- Innermost layer of a transformer coil: the inner winding is wound on it, and it insulates that winding from the earthed core.
- The core leg is 60 × 76 mm with square corners. The finished coil must slide over it.
- Wedges 50 mm wide and 4 mm thick are then driven in at the leg's front and back, along the 60 mm faces.
- The winding is 2.24 mm enamelled copper, 146 mm high and centred on the sleeve. Its wire may not bend tighter inside than twice its diameter.
- Insulation must reach 10 mm past the wire at each end.
- The core window is 180 mm high, and blocks bear on the coil's ends.
- Working voltage is 266 V, impulse level 10 kV.
- The copper runs at about 120 °C, and the coil is varnished and baked.
- Three coils a transformer: 1,500 sleeves a year.

Aramid paper stands the copper's 120 °C and the varnish bake, and it can be wrapped on the same mandrel that the coil is wound on. The varnish then bonds its layers into a stiff tube.

The wall is 2 mm thick. If the whole 10 kV impulse lies across it, the paper sees 10 / 2 = 5 kV/mm.

Inside, the tube measures 62 × 84 mm. That gives 1 mm at each side of the leg for sliding on, and 4 mm at front and back for the wedges. The inside corners have a 3 mm radius, which still clears the leg's square edges because the gap at front and back is wide. Outside, the radius is 5 mm, so the 2.24 mm wire turns on more than twice its diameter.

The height is 146 + 2 × 10 = 166 mm. This takes the insulation 10 mm past the wire at both ends and leaves 7 mm to each yoke.

The part in CadQuery (millimetres):

```python
"""Coil sleeve."""

import cadquery as cq

LEG_W = 60
STACK = 76
COIL_H = 166
SLEEVE_PLAY = 1
SLEEVE_R = 3
SLEEVE_T = 2
WEDGE_T = 4


def coil_outline(out, duct):
    """Width, depth and corner radius, `out` from the mandrel; `duct` would add a gap in front and behind only, and is 0 for the sleeve."""
    return LEG_W + 2 * (SLEEVE_PLAY + out), STACK + 2 * (WEDGE_T + duct + out), SLEEVE_R + out


start = 0
build = SLEEVE_T
height = COIL_H
duct = 0

outer_w, outer_d, outer_r = coil_outline(start + build, duct)
inner_w, inner_d, inner_r = coil_outline(start, duct)

bore = cq.Workplane("XY").box(inner_w, inner_d, height).edges("|Z").fillet(inner_r)

result = (
    cq.Workplane("XY")
    .box(outer_w, outer_d, height)
    .edges("|Z")
    .fillet(outer_r)
    .cut(bore)
)
```
